In a parts feeder's frame, each of four level arms ends at an upright post. This piece joins the two.

- **Arm:** a stainless channel, open below, 254 mm wide and 117 mm deep, of 6 mm sheet. Its upper corners have an outside radius of 15 mm.
- **Post:** a stainless tube that runs on above and below the arm. Its face is 75 mm wide and centred on the arm.
- **Load:** a quarter of 560 kg, 1,373 N, passes from arm to post.
- **Earthing:** a guard panel is bonded to the frame by an M6 screw that comes in level from outside. It lies 105 mm to the right of the arm's centre, seen from outside, and 77 mm below its top. A 12 mm round spacer is clamped under it.
- **Hall:** dry; the frame stays unpainted.

We need 240 a year.

The arm is much wider than the post. Its legs stand 121 mm from the centre, while the post ends at 37.5 mm, so without a plate between them only a strip of the arm's top would touch the post, and the legs would hang free.

I therefore close the whole end of the channel with a flat plate, 254 x 117 mm. It ties both legs to the top and takes their load across to the post, where it can be welded down its full height. The upper corners are rounded to 15 mm, to follow the fold.

It is laser-cut from the arm's own material, 6 mm stainless 304, so the welds join equal thicknesses and nothing needs paint. The earth screw gets an M6 thread straight in the plate, well clear of the post. All four plates have it, so there is one piece to stock.

CAD program (build123d, mm):

```python
"""Arm end. x points outward, to the post; y = 0 is the arm's centre; z is the height above the floor, with the arm's top at 840."""

import math
from build123d import *

ARM_W, ARM_T, ARM_BEND, ARM_LOW, ARM_TOP = 254, 6, 9, 723, 840
EARTH_Y = 105
EARTH_Z = 763
X = Vector(1, 0, 0)
Z = Vector(0, 0, 1)
LOW = (Align.CENTER, Align.CENTER, Align.MIN)


def sin(a):
    return math.sin(math.radians(a))


def tan(a):
    return math.tan(math.radians(a))


def on(at, way=Z):
    """A place at a point, with its z along way."""
    return Location(Plane(origin=Vector(at), z_dir=Vector(way)))


def rounded(points):
    """Start, middle and end of the arc at each corner (x, y) or (x, y, radius)."""
    corners = []
    for before, here, after in zip(points[-1:] + points[:-1], points, points[1:] + points[:1]):
        p, r = Vector(*here[:2]), here[2] if len(here) > 2 else 0
        a, b = (Vector(*before[:2]) - p).normalized(), (Vector(*after[:2]) - p).normalized()
        half = a.get_angle(b) / 2
        corners.append((p + a * (r / tan(half)), p + (a + b).normalized() * (r / sin(half) - r), p + b * (r / tan(half))) if r else (p, p, p))
    return corners


def outline(points):
    """A face from corners (x, y) or (x, y, radius)."""
    corners, edges = rounded(points), []
    for (start, middle, end), following in zip(corners, corners[1:] + corners[:1]):
        if start != end:
            edges.append(Edge.make_three_point_arc(start, middle, end))
        if (following[0] - end).length > 1e-6:
            edges.append(Edge.make_line(end, following[0]))
    face = Face(Wire(edges))
    return face if face.normal_at().Z > 0 else -face


def boss(points, d, way, length, mode=Mode.ADD):
    """Adds rounds that start at points and run along way."""
    with Locations(*[on(p, way) for p in points]):
        Cylinder(d / 2, length, align=LOW, mode=mode)


def drill(points, d, way, depth):
    boss(points, d, way, depth, Mode.SUBTRACT)


def prism(face, plane, start, end, mode=Mode.ADD):
    """Extrudes a face, drawn on a plane, between two distances from it."""
    extrude(plane.offset(start) * face, end - start, dir=plane.z_dir, mode=mode)


with BuildPart() as plate:
    prism(outline([(-ARM_W / 2, ARM_LOW), (ARM_W / 2, ARM_LOW), (ARM_W / 2, ARM_TOP, ARM_BEND + ARM_T), (-ARM_W / 2, ARM_TOP, ARM_BEND + ARM_T)]),
          Plane.YZ, 0, ARM_T)
    drill([(0, EARTH_Y, EARTH_Z)], 6, X, ARM_T)

result = plate.part
```
